When a robot's turret runs past its full circle, a lug on it pushes an upright steel pin sideways, and this part guides that pin and finally stops it. The pin is 40 mm in diameter and must travel 97 mm each way from the middle. Its 70 mm foot slides in a trough in the base, just below the base's top face, and must not be able to lift out. Four M16 threads in that face lie 155 mm from the middle along the travel and 24 mm to each side of its line. The lug passes 64 mm above the face and pushes the pin about 75 mm above it. At the drive's peak of 12,000 N m, 325 mm from the turning axis, the pin is pressed with 37 kN. At full speed, 140 degrees a second, the robot's 185 kg load at 3143 mm reach brings another 5.5 kJ. It is a last resort, seldom hit. Yearly need: 1,500.

One flat plate can do all three jobs: guide the pin, stop it and keep its foot down. I make it 90 × 350 × 25 mm in S355, laser-cut with the slot in the same pass; the screw holes are drilled.

The slot is 40.6 mm wide, so the pin slides freely, and 234 mm long overall, which is the travel of 194 plus the pin. Pressed evenly, its round ends see 37 kN on 40 × 25 mm, or 37 MPa. But the lug pushes about 62 mm above the plate's middle, so the pin tips, and its foot lifts the plate with about as much force again. That bends the 24.7 mm strips beside the slot and needs a test. All this holds for a slow push only. To take up 5.5 kJ at 37 kN the stop would have to give about 150 mm, and it gives far less, so a hit at full speed brings much more force and must be expected to bend both pin and plate. The test must therefore be a hit at full speed with the full load at full reach, which has to stop the turret, and both parts are replaced after any such hit. The slot is narrower than the 70 mm foot, so the pin is captive once the plate is screwed down.

With 16 mm screw heads the whole stands 41 mm high, clear of the lug at 64. It is blackened.

CAD program (CadQuery, mm):

```python
"""Stop track."""

import cadquery as cq

EASY = 0.3  # clearance on each side of the pin in the slot
STOP_TRAVEL = 194
STOP_TRACK_SIZE = (90, 350, 25)
STOP_PIN = 40  # diameter
STOP_SCREWS = [(x, y) for x in (-24, 24) for y in (-155, 155)]
SCREW_CLEAR = 17.5  # M16

wide, long, thickness = STOP_TRACK_SIZE

result = (
    cq.Workplane("XY")
    .box(wide, long, thickness, centered=(True, True, False))
    .edges("|Z")
    .fillet(8)
    .faces(">Z")
    .workplane(origin=(0, 0, thickness))
    .slot2D(STOP_TRAVEL + STOP_PIN, STOP_PIN + 2 * EASY, angle=90)
    .cutThruAll()
    .faces(">Z")
    .workplane(origin=(0, 0, thickness))
    .pushPoints(STOP_SCREWS)
    .hole(SCREW_CLEAR)
)
```
